A hydraulic cylinder tilts the passenger platform of a stair-climbing machine. This cross member anchors the cylinder's lower end in the chassis.

Datum: the cylinder's pin axis, y rearward, z up.
- It joins two upright side plates of 6 mm steel whose inner faces are 394 mm apart.
- Two 6 mm lugs, centred 15 mm either side of the middle, come back from the pin. They are welded to a front face at y 71 and an underside at z 20.
- The cylinder pushes with up to 12 kN at its relief valve. Its line leans between 21 and 70 degrees above the horizontal, toward the front.
- Stair edges pass below: stay above the line from (64, -41) to (240, 107).
- The surroundings are damp and gritty, and the chassis is welded and painted as one.
- 150 a year.

The lugs load the member in bending and, because the pin lies off its axis, in torsion. A closed section takes both, so I use square tube, 50 x 50 x 3 in S355, sawn to 394 mm to fit between the plates.

Bending: 6 kN at each lug, 182 mm from its plate, gives 1,092 N m, and up to about 185 MPa at a corner when the push comes diagonally to the section. Torsion: with the cylinder at its steepest, its line passes 106 mm from the tube's axis. That makes 1,270 N m, half to each end, or about 48 MPa in the 3 mm wall. Together they stay under 60 % of the 355 MPa yield.

The lower rear corner keeps about 10 mm inside the stair line. The ends are plain square cuts, welded to the plates, and there are no holes to weaken the loaded middle.

CAD program (FreeCAD, mm):

```python
"""Anchor tube, drawn along x about its own middle, which lies at y 96, z 45 from the cylinder's pin axis."""

import FreeCAD as App
import Part
from FreeCAD import Vector

BEAM = 40
BEAM_X = 177
INSIDE = BEAM_X + BEAM / 2  # the side plates' inner faces


def rounded_bar(length, w, h, r):
    """A bar along x, centred on the origin, with its four long edges rounded."""
    bar = Part.makeBox(length, w, h, Vector(-length / 2, -w / 2, -h / 2))
    long_edges = [e for e in bar.Edges if abs(e.CenterOfMass.x) < 1e-6]
    return bar.makeFillet(r, long_edges)


def box_tube(w, h, wall, length):
    outer = rounded_bar(length, w, h, 2 * wall)
    inner = rounded_bar(length, w - 2 * wall, h - 2 * wall, wall)
    return outer.cut(inner)


tube = box_tube(50, 50, 3, 2 * INSIDE)

result = tube
Part.show(result)
```
